- Purpose: carry about 3 W from the underside of a motor driver board to a metal flange below it, inside a robot joint.
- Datum: top of that flange z = 0, on the joint's axis; x points outward through the middle of the part.
- Board: underside at z = 50. Its hot parts need 1.7 mm of room and press on two soft thermal pads, which together cover x = 13.4 to 37.4 and y = −10.5 to 10.
- Flange: two M2.5 threads at x = 48.5, y = ±13.5. The screws are driven from above.
- Fixed parts fill radius 45.5 up to z = 44.6; the outer wall leaves a free radius of 53.8.
- A code ring of radius 22 turns below the board, its top at z = 45.1. Its hub, radius 9.7, rises to 48.1.
- The flange is estimated at 51 °C, and the foot stands on it in heat-sink compound. From 70 °C at the board's hot parts the driver slows its motor. No load but the pads' pressure.
- 3,000 a year.

Heat must go outward over the turning ring and then down a gap only 8 mm wide. An angle does both, and its section is constant, so it is sawn from a 6061-T6 extrusion. Milling the foot gives it the right height and a flat face.

The table's top is at z = 48.3, which leaves the 1.7 mm for parts and pads. It is 2.5 mm thick and so clears the code ring by 0.7. It ends at x = 13, 3.3 mm from the hub.

The leg is 5 mm thick, from x = 46 to 51, with 0.5 mm to the parts inside it. At 22 mm width, leg and table each resist heat with about 2.6 and 2.5 K/W, for example 0.048 / (167 × 0.005 × 0.022) for the leg. At 3 W that is 15 K. Pads and compound add about 0.4 K/W, so the hot parts reach about 51 + 3 × 5.5 = 67.5 °C, only 2.5 under the limit.

The foot is 33 mm wide to take the two screws, and its corners reach radius 53.6, just inside the limit. Above 7.5 mm the leg narrows to 22 mm, so that screw heads and key pass beside it.

The part in build123d (millimetres):

```python
"""Heat bracket. A length of extruded angle, milled to height, and narrower above its foot so that a key reaches the two screws."""

import math
from types import SimpleNamespace
from build123d import *

CLEARANCE = {2: 2.4, 2.5: 2.9, 3: 3.4, 4: 4.5, 5: 5.5, 6: 6.6, 8: 9}  # ISO 273, medium
BOARD = 1.6
JOINT_SIZES = dict(
    name=("Large", "Small"),
    radius=(60, 40),
    port_z=(68, 59),  # front face to the port's axis
    port=(77, 57),  # axis to the front face of the next joint
    port_r=(56, 37),
    blend=(5, 6),
    top=(159, 127),  # crown of the cap
    seam=(114, 91),  # the cap's slanted seam, on the axis
    slant=(20, 24),
    cap_taper=(4.5, 2.5),
    cap_edge=(4, 4),
    cap_crown=(2, 2),
    cap_wall=(2.4, 2),
    band=(10.5, 8),  # width of the joint band
    band_wall=(3, 2.4),
    wall=(5, 3.5),
    spigot_r=(50, 32.5),  # output flange in the next link
    spigot=(10, 8),
    link_screw=((4, 12, 12), (3, 10, 8)),  # thread, length, count
    link_screw_z=(-6.5, -5),
    link_pin=((4, 12), (3, 10)),  # clocks a spigot in its link
    pocket_r=(43, 26),  # in the output flange
    pocket_z=(-3, -2),
    flange_screw=((5, 16, 10), (4, 12, 6)),
    flange_pcd=(52, 32),
    dowel=((4, 10), (3, 8)),
    flange_pilot_r=(15, 12),
    seal_r=(55, 37.5),
    seal=(5, 4),
    bearing_z=(6, 5),  # front of the crossed roller bearing
    bearing_back=(22, 17),  # of its outer ring
    bearing_flange=(6, 5),
    bearing_body_r=(44, 30),
    race_r=(32, 22),
    roller=(4, 3),
    seat_r=(54, 36.5),  # room for bearing and torque ring
    ledge_r=(46, 31.5),  # one bore centres torque ring and stator carrier
    front_ledge=((28, 36), (21, 28)),
    rear_ledge=((76, 86), (63, 70)),
    ledge_pcd=(100, 68),
    bearing_screw=((4, 20, 12), (2.5, 16, 12)),
    carrier_screw=((4, 12, 4), (2.5, 8, 4)),
    carrier_screw_start=(65, 45),
    cable_way=(22, 16),
    flex_r=(31.5, 21.4),  # strain wave sizes 25 and 17
    flex_boss=((20, 5), (14, 3.5)),  # radius, thickness
    flex_bore_r=(10, 8),
    flex_pcd=(30, 22),
    flex_screw=((6, 16, 8), (3, 10, 10)),
    spline_z=(46, 40.5),
    spline=(10, 6.5),
    spline_r=(42.5, 30),
    spline_pcd=(75, 54),
    spline_screw=((4, 16, 16), (3, 12, 12)),
    gauge_r=((33, 34.2), (22.5, 23.4)),  # gauged wall of the torque ring
    gauge_end=(40, 35),
    cam_screw=((3, 12, 4), (2, 8, 4)),
    shaft_z=(53, 44.5),
    shaft_bore_r=(9, 8.75),
    front_bearing=((30, 42, 7), (25, 37, 7)),  # 6806, 6805
    front_bearing_z=(59, 49.5),
    rear_bearing=((25, 37, 7), (25, 32, 4)),  # 6805, 6705
    rear_bearing_z=(100, 79),
    wave_washer=((32.1, 36.5), (28.5, 31.5)),  # bore and outside; it presses on the rear bearing's outer ring only
    tube_bearing=((15, 21, 4), (15, 21, 4)),  # 6702 on a cable tube of 15 x 1, whose bore passes the harness's finished plugs
    stator_r=(38, 25),
    stator_bore_r=(25.5, 17.5),
    stator_rim=(2, 1.6),
    stator_z=(71, 61),
    stack=(26, 14),
    winding=(5, 4),
    rotor_bore_r=(19, 14),
    carrier_wall=(4, 3),
    carrier_flange=(5, 2.5),
    shield_top=(109, 85),
    key=((3, 10, 1.8), (2, 8, 1.2)),  # DIN 6885 A: width, length, depth in the shaft
    brake_r=(38, 24),
    brake=(15, 12),
    brake_hub=(3, 2),  # its wall
    brake_pcd=(68, 42),
    brake_screw=((3, 16, 3), (2.5, 12, 3)),
    brake_grip=(10.5, 7.5),
    code_r=(22, 22),  # encoder rings
    pillar_r=(42, 28),
    pillars=((32, 8), (28, 6)),  # under the driver and the cap
    post=(22, 18),  # under the encoder reader
    board_r=(48, 32),
    board_bore_r=(8.5, 6.5),
    tube_socket_r=(10.9, 8.4),  # where the harness leaves its plugs for the cable tube
    board_flat=(45.5, 28),  # where the harness turns down
    lead_r=(51, 33.4),  # where leads pass the boards
    lane_r=(3, 2),  # of the harness in the cable tube
    phase_wire=(2.4, 1.5),  # 2 and 0.75 mm2
)
LARGE, SMALL = (SimpleNamespace(**{size: both[k] for size, both in JOINT_SIZES.items()}) for k in (0, 1))
GLAND = 1.2
for j in (LARGE, SMALL):
    j.seam_rise = j.radius * math.tan(math.radians(j.slant))
    j.bore_r = j.radius - j.wall
    j.flex_z = j.bearing_back + 2
    j.gear_room_top = j.spline_z + j.spline + j.spline_screw[0] + 1
    j.skirt_top = j.gear_room_top + 5.5
    j.skirt_r = j.spline_r + 0.2
    j.gland_r, j.gland_z = j.skirt_r - GLAND, j.gear_room_top + 1.6
    j.way_floor = j.stator_r + j.carrier_wall + 0.5
    j.flange_top = j.rear_ledge[1] + j.carrier_flange
    j.stack_top = j.stator_z + j.stack
    j.carrier_top = j.stack_top + j.winding + 3
    j.rear_bearing_top = j.rear_bearing_z + j.rear_bearing[2]
    j.tail_r = j.rear_bearing[0] / 2 - 0.1
    j.key_z = j.shield_top + j.brake / 2 - 1
    j.cam_pcd = j.front_bearing[0] / 2 + j.shaft_bore_r
    j.reader_z = j.shield_top + j.post
    j.driver_z = j.shield_top + j.pillars[0]
    j.cap_seat = j.driver_z + BOARD + j.pillars[1]
    j.shaft_end = j.reader_z - 2.5
    j.tube_r = j.tube_bearing[0] / 2
    j.tube_z = j.pocket_z + 2
    j.tube_end = j.reader_z + 7.6
    j.set_screw_z = j.reader_z + 6.3
BRACKET_LEG, BRACKET_WIDTH = (46, 51), 22  # inner and outer face of the leg
BRACKET_TABLE, BRACKET_TIP, BRACKET_GAP = 2.5, 13, 1.7  # its thickness, inner end and room under the board
BRACKET_FOOT = (33, 7.5)  # width and height
BRACKET_ROOT, BRACKET_CORNER, BRACKET_STOCK = 1, 0.4, 1  # radii of the extrusion, and what is milled off its foot
BRACKET_SCREW, BRACKET_SCREW_AT = (2.5, 12), (sum(BRACKET_LEG) / 2, 13.5)
BRACKET_HEIGHT = LARGE.driver_z - BRACKET_GAP - LARGE.flange_top


def heat_bracket_section():
    (inner, outer), under = BRACKET_LEG, BRACKET_HEIGHT - BRACKET_TABLE
    with BuildSketch(Plane.XZ, mode=Mode.PRIVATE) as section:
        Polygon((inner, -BRACKET_STOCK), (outer, -BRACKET_STOCK), (outer, BRACKET_HEIGHT), (BRACKET_TIP, BRACKET_HEIGHT), (BRACKET_TIP, under), (inner, under), align=None)
        root, *tips = section.vertices().sort_by_distance((inner, under, 0))
        fillet(tips, BRACKET_CORNER)
        fillet(section.vertices().sort_by_distance(root)[0], BRACKET_ROOT)
    return section.sketch


(width, foot), (x, y) = BRACKET_FOOT, BRACKET_SCREW_AT
with BuildPart() as part:
    extrude(heat_bracket_section(), amount=width / 2, both=True)
    split(bisect_by=Plane.XY, keep=Keep.TOP)
    with Locations((0, 0, foot)), GridLocations(0, BRACKET_WIDTH + width, 1, 2):
        Box(LARGE.radius, width, BRACKET_HEIGHT, align=(Align.MIN, Align.CENTER, Align.MIN), mode=Mode.SUBTRACT)
    with Locations((x, -y, foot), (x, y, foot)):
        Hole(CLEARANCE[BRACKET_SCREW[0]] / 2, foot)

result = part.part
```
